This tray carries everything in a 19 g toy quadcopter. Datum: ground z 0, craft centre, nose −y; mm.

- Motors: four, 6.0 × 13, at x, y ±16.5, undersides z 9.9; 0.5 leads run inboard to the board.
- Board: underside z 17.5, 1.1 holes at (−5.9, −9.6) and (5.9, 9.6).
- Cell: 25 × 15 × 6.5, crosswise, underside z 10.5, on foam from z 7.4. Its 1.3 lead loops outside on the right.
- Upper shell: meets at z 18.8; outboard tabs reach z 16.3.
- Screws: 1.2 × 5 from below, on the diagonals 14.7 from centre, heads at z 15.9.
- Legs: hook under 5-wide arms at z 14.85.
- Dummy lens: 5.5 flange, 3.8 stem, seat y −14.6, z 13.8.
- At the seam: tail socket 4.25 wide, left switch knob, five lamps.

Motors and cell need air. Landing load is 1.8 N. 100,000 a year.

ABS, injection moulded with a general wall of 0.9 mm, is stiff, light and easy to cement. The mould parts at the seam, and one slide forms the lens seat.

Each pod's bore widens upward for draft, so it can't hold a motor by itself. Three ribs on a 5.8 mm circle do that, and ledges stop the motor at z 9.9. That leaves 3.2 mm beneath for the leads, which rise in a duct on the pod's inboard side.

The cell is wider than the tub, so two bowl-shaped cheeks bulge out to 14.4 mm from the middle. A strap under each cheek can keep the looped lead.

Air enters by two windows in each pod, 2.3 mm wide, by vents in the cheeks and by the outer two of five belly slots; the inner three lie under the cell's foam. Windows and straps form where the mould halves shut at 3° or more, without slides.

Two posts with 0.9 mm pins place the board. Each arm ends below in a flat step for the leg's hooks.

The model, in CadQuery:

```python
"""Lower shell."""

from math import cos, radians, sin, sqrt, tan
import cadquery as cq

PITCH = 33
POD_AT = PITCH / sqrt(2)
POD_ANGLES = (-45, 45, 135, 225)
PODS = [cq.Location((0, 0, 0), (0, 0, 1), angle) * cq.Location((POD_AT, 0, 0)) for angle in POD_ANGLES]
WALL = 0.9  # the general wall; the pods have about 0.8 round the motors
DRAFT, RIB_DRAFT, SHUT_OFF = 1, 0.65, 3
INSIDE_R = 0.5
SEAM = 18.8
BELLY = 6.5
FLOOR = BELLY + WALL
TUB_X = 6.6
TUB = ((BELLY, 12.2, 13.3), (SEAM, 12.6, 14.4))  # height, half length at the rails and on the middle line
TUB_ROOM = ((FLOOR, 7.85, 10.4, 11.45, 12.45), (SEAM + 1, 8.1, 10.8, 11.95, 13.55))  # height, half width, half lengths
RAIL = ((6.2, 13.2), (7.5, 12.9), (9.0, 11.5))  # its rear half at the seam
RAIL_BOTTOM = 5.7
CHEEK = (
    (6.6, 8.5, ((8.45, 1.5), (8.35, 2.8), (8.2, 3.9), (7.95, 4.8), (7.6, 5.6))),
    (8.0, 11.1, ((11.0, 2.5), (10.6, 4.6), (9.9, 6.2), (8.9, 7.6), (7.6, 8.9))),
    (9.8, 14.05, ((13.95, 3.1), (13.3, 5.8), (11.9, 7.9), (10.0, 9.7), (7.6, 11.3))),
    (12.2, 14.27, ((14.25, 3.3), (13.95, 6.1), (12.65, 8.4), (10.5, 10.4), (7.6, 11.95))),
    (15.3, 14.34, ((14.32, 3.3), (14.1, 6.2), (12.85, 8.6), (10.8, 10.7), (7.6, 12.3))),
    (SEAM, 14.42, ((14.4, 3.3), (14.23, 6.25), (13.0, 8.75), (11.0, 10.9), (7.6, 12.5))),
)
CHEEK_ROOM = (  # as CHEEK; it keeps clear of the screws
    (7.6, 7.6, ((7.55, 1.5), (7.5, 2.7), (7.4, 3.6), (7.25, 4.3), (7.0, 4.9))),
    (8.7, 10.45, ((10.35, 2.2), (10.0, 4.1), (9.35, 5.5), (8.3, 6.6), (7.0, 7.4))),
    (10.3, 13.05, ((13.0, 2.9), (12.5, 5.4), (11.3, 7.2), (9.3, 8.0), (7.0, 8.5))),
    (12.4, 13.35, ((13.33, 3.2), (13.05, 5.8), (11.85, 7.55), (9.55, 8.15), (7.0, 8.65))),
    (15.8, 13.43, ((13.41, 3.2), (13.2, 5.9), (12.0, 7.68), (9.6, 8.25), (7.0, 8.75))),
    (SEAM + 1, 13.53, ((13.51, 3.2), (13.35, 5.95), (12.12, 7.8), (9.66, 8.36), (7.0, 8.86))),
)
CHEEK_VENT = ((10.0, 2.9), (13.2, 3.2), (11.5, 8.1), (10.0, 7.3))
STRAP_X, STRAP_R, STRAP_BOTTOM, STRAP_W = 11.65, 2.1, 6.1, 1.6
SLOT_PITCH, SLOT_L, SLOT_W, SLOTS = 4.6, 10.2, 1.3, 5
ARM = ((-2.6, 2.25, 20.4), (-5.2, 2.35, 20.5), (-8.6, 3.75, 22.15), (-12.8, 5.0, 22.7))  # place, half width, top
ARM_BOTTOM = 14.8
EYE_X, EYE_D = 7.6, 1.2
CHARGE_EYE_X = -4.5
PORT_Y = 12.5
PORT_PLAY = 0.1
LENS_Z = 13.8
PAD_W, PAD_BOTTOM, PAD_FRONT = 7.1, 9.9, -14.9
BEZEL_D, BEZEL_FRONT = 6.9, -15.4
PLUG_D = 5.5
PLUG_STEM_D = 4.0
PLUG_SEAT = -14.6
POD_R, POD_FOOT, POD_FOOT_R, POD_FLOOR = 3.8, 5.8, 3.3, 7.8
BAND_R, BAND_BOTTOM = 4.15, 14.8
BORE_R = 3.02
CRUSH, CRUSH_W, CRUSH_TOP, CRUSH_ANGLES = 0.1, 0.55, 15.8, (0, 150, -150)  # three ribs grip the motor
WINDOW_W, WINDOW_AT, WINDOW_TOP = 2.3, 2.66, 14.65  # its flat leans outward from the sill, where the mould's halves shut
TAB_ANGLE, TAB_BOTTOM, TAB_PLAY = 94, 16.3, 0.2
DUCT_W, DUCT_AT, DUCT_BOTTOM = 3.3, -4.9, 8.3
CHANNEL_W, CHANNEL_AT, CHANNEL_KNEE = 1.4, -4.0, 9.85
CATCH_W, CATCH_AT = 5.0, -5.2
SCREW_AT = -8.6
SCREW_SEAT = 15.9
CLEAR_D = 1.5
RECESS_D = 2.6
MOTOR_D = 6
MOTOR_Z = 9.9
BOARD_Z, BOARD_T = 17.5, 0.8
BOARD_TOP = BOARD_Z + BOARD_T
PINS = ((-5.9, -9.6), (5.9, 9.6))
PIN_D = 0.9
SWITCH_X = 11.0
SOCKET_W = 4.25
SOCKET_H = 3.5


def polar(radius, angle):
    return (radius * cos(radians(angle)), radius * sin(radians(angle)))


def figure(points, radius=0, corners=slice(None)):
    """A polygon with rounded corners."""
    points = [cq.Vector(*p) for p in points]
    outline = cq.Wire.makePolygon(points, close=True)
    if not radius:
        return outline
    face = cq.Face.makeFromWires(outline)
    rounded = [v for v in face.Vertices() if any((v.Center() - p).Length < 1e-6 for p in points[corners])]
    return face.fillet2D(radius, rounded).outerWire()


def level(z, x=0, y=0):
    return cq.Workplane("XY", origin=(x, y, z))


def lofted(outlines, ruled=False):
    return cq.Workplane(obj=cq.Solid.makeLoft(outlines, ruled))


def sunk(outline, depth, draft):
    """A body that goes down from a level outline and narrows by its draft; its corners stay sharp."""
    foot = outline.offset2D(-depth * tan(radians(draft)), "intersection")[0]
    return lofted([outline, foot.translate(cq.Vector(0, 0, -depth))], ruled=True)


def bar(x, length, width, radius, z, height, taper):
    """An upright bar with rounded corners, from x outboard."""
    corners = [(x, -width / 2, z), (x + length, -width / 2, z), (x + length, width / 2, z), (x, width / 2, z)]
    return level(z).add(figure(corners, radius)).toPending().extrude(height, taper=taper)


def at_pods(body):
    return cq.Workplane().newObject([body.val().moved(pod) for pod in PODS])


def both_ends(half):
    """An outline from its half on one side of the x axis."""
    return [*half, *((x, -y) for x, y in reversed(half))]


def even_spline(points):
    """A curve that takes one step from point to point, so that a loft pairs the points of its sections."""
    return cq.Edge.makeSpline(points, parameters=list(range(len(points))))


def bowed_plan(z, corner, tip, side=()):
    """A plan with bowed nose and tail, and the given corners along each side."""
    x = 6 if side else TUB_X
    plan = level(z).moveTo(-x, corner)
    for way in (1, -1):
        plan = plan.threePointArc((0, way * tip), (way * x, way * corner))
        for a, b in both_ends([(x, corner), *side])[1:]:
            plan = plan.lineTo(way * a, way * b)
    return plan.close().val()


def cheek_plan(half):
    outline = even_spline([*(cq.Vector(p.x, -p.y, p.z) for p in half[:0:-1]), *half])
    return cq.Wire.assembleEdges([outline, cq.Edge.makeLine(outline.endPoint(), outline.startPoint())])


def arm_section(x, half, z_open, z_back, radius):
    """The section of half an arm: open at the seam, rounded at its back."""
    lean = abs(z_back - z_open) * tan(radians(2 * DRAFT))
    points = [(x, -half, z_open), (x, half, z_open), (x, half - lean, z_back), (x, lean - half, z_back)]
    return figure(points, radius, slice(2, 4))


def sector(z, angle, height, reach=6):
    """A wedge on the outboard side of a pod."""
    return level(z).polyline([(0, 0), polar(reach, -angle / 2), (reach, 0), polar(reach, angle / 2)]).close().extrude(height)


def turned(points, radius=0):
    """A body of revolution about z; the radius rounds its second point."""
    profile = figure([(x, 0, z) for x, z in points], radius, slice(1, 2))
    return cq.Workplane("XZ").add(profile).toPending().revolve(360, (0, 0, 0), (0, 1, 0))


def cheeks(rows):
    """Both cheeks. The corners between the rows are cut twice, so that the loft flows and keeps its draft."""
    rows = [[cq.Vector(x, y, z) for x, y in ((reach, 0), *half)] for z, reach, half in rows]
    for _ in range(2):
        rows = [rows[0], *([p + (q - p) * share for p, q in zip(a, b)] for a, b in zip(rows, rows[1:]) for share in (0.25, 0.75)), rows[-1]]
    return lofted([cheek_plan(row) for row in (rows[0], *rows[3:-3], rows[-1])]).mirror("YZ", union=True)


def rail():
    """One of the two keels that frame nose and belly."""
    inner, middle, outer = RAIL
    outline = (
        level(SEAM)
        .moveTo(inner[0], -inner[1])
        .threePointArc((middle[0], -middle[1]), (outer[0], -outer[1]))
        .lineTo(*outer)
        .threePointArc(middle, inner)
        .close()
        .val()
    )
    return sunk(outline, SEAM - RAIL_BOTTOM, DRAFT).edges("<Z").filter(lambda e: e.Length() < 10).fillet(1.1)


def strap(radius, width, top, taper=0):
    """The loop under a cheek."""
    centre = STRAP_BOTTOM + STRAP_R
    flare = (top - STRAP_BOTTOM) * tan(radians(taper))
    sides = (
        cq.Workplane("YZ")
        .polyline([
            (-width / 2, STRAP_BOTTOM - 0.1),
            (width / 2, STRAP_BOTTOM - 0.1),
            (width / 2 + flare, top + 0.1),
            (-width / 2 - flare, top + 0.1),
        ])
        .close()
        .extrude(2 * STRAP_X)
    )
    return (
        cq.Workplane("XZ")
        .moveTo(STRAP_X - radius, top)
        .lineTo(STRAP_X - radius, centre)
        .threePointArc((STRAP_X, centre - radius), (STRAP_X + radius, centre))
        .lineTo(STRAP_X + radius, top)
        .close()
        .extrude(width, both=True)
        .intersect(sides)
    )


def slope(x, z):
    """What lies inboard of and under a line that falls from a point at 45 degrees."""
    return cq.Workplane("XZ").polyline([(x - 1, z + 1), (x - 1, z - 6), (x + 6, z - 6)]).close().extrude(3, both=True)


def tab_outline(play=0):
    """The tab of the motor cap, or with play its notch in the pod."""
    cone = cq.Solid.makeCone(BAND_R + 0.02, BAND_R + 0.4, 4.5, cq.Vector(0, 0, TAB_BOTTOM - 1), cq.Vector(0, 0, 1))
    section = arm_section(0, 3.2 + play, SEAM + 2, TAB_BOTTOM - play, 1 + play)
    return (
        sector(TAB_BOTTOM - 1, TAB_ANGLE + 30 * play, 4.3)
        .intersect(cq.Workplane(obj=cone))
        .intersect(cq.Workplane("YZ").add(section).toPending().extrude(5))
    )


def lower_arm():
    """Arm, wire duct and motor pod from outside."""
    # the leg's barbs hook under the catch
    catch = bar(CATCH_AT, 3, CATCH_W, 0.4, SEAM, ARM_BOTTOM + 0.05 - SEAM, RIB_DRAFT)
    duct = bar(DUCT_AT, 4.4, DUCT_W, 0.9, DUCT_BOTTOM, BOARD_Z - DUCT_BOTTOM, -RIB_DRAFT).edges("<Z").fillet(0.3)
    band = turned([(0, BAND_BOTTOM), (BAND_R - 0.05, BAND_BOTTOM), (BAND_R, SEAM), (0, SEAM)], 0.2)
    band = band.cut(sector(BAND_BOTTOM, TAB_ANGLE + 2, 5))
    return (
        turned([(0, POD_FOOT), (POD_R - 0.03, POD_FOOT), (POD_R + 0.1, SEAM), (0, SEAM)], POD_FOOT_R)
        .union(band)
        .union(duct)
        .union(catch)
        .union(lofted([arm_section(x, half, SEAM, ARM_BOTTOM + 0.1, min(0.75 * half, 3.2)) for x, half, _ in ARM]))
    )


def window_lean(z):
    return WINDOW_AT + (z - POD_FLOOR) * tan(radians(SHUT_OFF))


def windows():
    """The two windows of a pod; each runs out in a flat under its sill."""
    side = [(WINDOW_W / 2, 2), (WINDOW_W / 2, 3.1), (1.6, 3.8), (1.6, 4.5)]
    outline = figure([(x, y, WINDOW_TOP) for x, y in [*side, *((-x, y) for x, y in reversed(side))]])
    low, high = POD_FOOT - 2, WINDOW_TOP + 1
    outboard = (
        cq.Workplane("YZ")
        .polyline([(window_lean(low), low), (6, low), (6, high), (window_lean(high), high)])
        .close()
        .extrude(3, both=True)
    )
    return sunk(outline, WINDOW_TOP - POD_FOOT + 1, -RIB_DRAFT).intersect(outboard).mirror("XZ", union=True)


def lower_arm_room():
    """The motor's bore, the room for its leads, their channel and the hollow of the arm."""
    # the rib's flanks have draft, its crest none
    rib = lofted([
        level(z, MOTOR_D / 2 - CRUSH + 0.3).rect(0.6, width).val()
        for z, width in ((MOTOR_Z - 0.5, CRUSH_W), (CRUSH_TOP, CRUSH_W - 0.15))
    ])
    x, z = MOTOR_D / 2, CRUSH_TOP - 0.9
    rib = rib.cut(
        cq.Workplane("XZ").polyline([(x - 0.2, z - 0.6), (x + 0.7, z + 2.1), (x - 0.2, z + 2.1)]).close().extrude(1, both=True)
    )

    channel = bar(CHANNEL_AT, 2.6, CHANNEL_W, 0.3, POD_FLOOR + 0.3, SEAM - POD_FLOOR, -RIB_DRAFT)
    channel = channel.cut(slope(CHANNEL_AT, CHANNEL_KNEE))

    # the flats behind the two windows
    reveals = lofted([
        level(z).rect(width, 2 * y).val()
        for z, width, y in (
            (POD_FLOOR, WINDOW_W + 0.3, WINDOW_AT),
            (WINDOW_TOP, WINDOW_W + 0.45, window_lean(WINDOW_TOP)),
            (SEAM + 1, WINDOW_W + 0.55, window_lean(WINDOW_TOP) + 0.06),
        )
    ], ruled=True)

    room = lofted([arm_section(x, half - WALL, SEAM + 1, ARM_BOTTOM + 0.5 + WALL, 0.3) for x, half, _ in ARM], ruled=True)
    room = room.cut(level(BOARD_Z - 2, SCREW_AT + RECESS_D / 2 + WALL - 4).box(8, 12, 4))
    room = room.union(turned([
        (0, POD_FOOT + WALL),
        (POD_R - WALL - 0.05, POD_FOOT + WALL),
        (POD_R - WALL, MOTOR_Z),
        (BORE_R, MOTOR_Z),
        (BORE_R + 0.082, SEAM - 0.4),
        (BORE_R + 0.22, SEAM),
        (BORE_R + 0.22, SEAM + 1),
        (0, SEAM + 1),
    ], POD_FOOT_R - WALL - 0.2))
    # three ledges under the motor
    flare = 2 * (MOTOR_Z - POD_FOOT) * tan(radians(DRAFT))
    for x, y in ((2.9, 0), (-2.7, 1.6), (-2.7, -1.6)):
        room = room.cut(lofted([
            level(MOTOR_Z, x, y).rect(1.8, 1.2).val(),
            level(POD_FOOT, x, y).rect(1.8 + flare, 1.2 + flare).val(),
        ], ruled=True))
    for angle in CRUSH_ANGLES:
        room = room.cut(rib.rotate((0, 0, 0), (0, 0, 1), angle))
    return room.union(channel).union(reveals).union(tab_outline(TAB_PLAY)).cut(windows())


def lower_arm_openings():
    """Two windows, the hole in the pod's foot, and the screw's recess."""
    recess = turned([
        (0, 8),
        (RECESS_D / 2 + 0.08, 8),
        (RECESS_D / 2, SCREW_SEAT),
        (CLEAR_D / 2, SCREW_SEAT),
        (CLEAR_D / 2, BOARD_TOP),
        (0, BOARD_TOP),
    ])
    return windows().union(level(POD_FOOT - 1).circle(0.6).extrude(3)).union(recess.translate((SCREW_AT, 0, 0)))


def nose_pad(end, back):
    """The flat round the lens, from the seam to a height; back: how far its end leans in."""
    return lofted([
        figure([(-x, PAD_FRONT + y, z), (x, PAD_FRONT + y, z), (x + 0.8, y - 12.7, z), (-x - 0.8, y - 12.7, z)], 0.3)
        for z, x, y in ((SEAM, PAD_W / 2 + 0.06, 0), (end, PAD_W / 2 - 0.06, back))
    ])


def on_lens(y):
    return cq.Workplane("XZ", origin=(0, y, LENS_Z))


def lower_hull():
    tub = lofted([bowed_plan(*row) for row in TUB]).edges("<Z").filter(lambda e: e.Length() < 20).fillet(0.9)
    bezel = on_lens(PAD_FRONT + 0.5).circle(BEZEL_D / 2).extrude(PAD_FRONT + 0.5 - BEZEL_FRONT).edges("<Y").fillet(0.25)
    return (
        tub.union(cheeks(CHEEK))
        .union(nose_pad(PAD_BOTTOM, 0.12))
        .union(bezel)
        .union(rail().mirror("YZ", union=True))
        .union(strap(STRAP_R, STRAP_W, 10.9).mirror("YZ", union=True))
        .union(at_pods(lower_arm()))
    )


def eyes():
    """The LEDs shine through four holes in the seam, the charge lamp through a fifth at the tail."""
    places = [*((x, y) for x in (-EYE_X, EYE_X) for y in (-12.6, 12.6)), (CHARGE_EYE_X, 12.6)]
    return cq.Workplane().newObject([
        cq.Solid.makeCylinder(EYE_D / 2, 3.4, cq.Vector(x, y - 1.7, SEAM), cq.Vector(0, 1, 0)) for x, y in places
    ])


def ports():
    """Openings for the switch's knob and for the charge socket, whose body the two shells hold."""
    knob = level(SEAM + 0.1, SWITCH_X + 3).box(3, 7, 2.8).edges("|X").fillet(0.8)
    socket = level(BOARD_TOP - PORT_PLAY, 0, PORT_Y).box(
        SOCKET_W + 3 * PORT_PLAY, 5.6, SOCKET_H + 2 * PORT_PLAY, centered=(True, True, False)
    )
    return knob.union(socket)


def lower_room():
    room = (
        lofted([bowed_plan(z, corner, tip, [(x, y)]) for z, x, y, corner, tip in TUB_ROOM])
        .edges("<Z")
        .fillet(INSIDE_R)
        .union(cheeks(CHEEK_ROOM))
        .union(strap(STRAP_R - WALL, STRAP_W + 0.2, 12, SHUT_OFF + 1).mirror("YZ", union=True))
        .union(at_pods(lower_arm_room()))
    )
    # two posts with pins carry the board
    foot = FLOOR - 0.5
    flare = 2 * (BOARD_Z - foot) * tan(radians(RIB_DRAFT))
    pin = turned([(0, BOARD_Z), (PIN_D / 2, BOARD_Z), (PIN_D / 2, BOARD_TOP), (0.25, BOARD_TOP + 0.35), (0, BOARD_TOP + 0.35)])
    for x, y in PINS:
        post = lofted([
            level(BOARD_Z, x, 1.16 * y).slot2D(4.2, 1.1, 90).val(),
            level(foot, x, 1.16 * y).slot2D(4.2 + flare, 1.1 + flare, 90).val(),
        ], ruled=True)
        room = room.cut(post).cut(pin.translate((x, y, 0)))
    return room.union(eyes()).union(ports())


def lower_openings():
    slots = level(BELLY - 0.5).rarray(1, SLOT_PITCH, 1, SLOTS).slot2D(SLOT_L, SLOT_W).extrude(WALL + 1)
    vent = level(7).add(figure([(x, y, 7) for x, y in CHEEK_VENT], 0.8)).toPending().extrude(4.9)
    vents = vent.mirror("XZ", union=True).mirror("YZ", union=True)
    return slots.union(vents).union(at_pods(lower_arm_openings()))


def nose_bore():
    stem = on_lens(PLUG_SEAT).circle(PLUG_STEM_D / 2).extrude(3, both=True)
    return on_lens(PLUG_SEAT).circle(PLUG_D / 2 + 0.15).extrude(2).union(stem)


result = lower_hull().cut(lower_openings()).cut(lower_room()).cut(nose_bore())
```
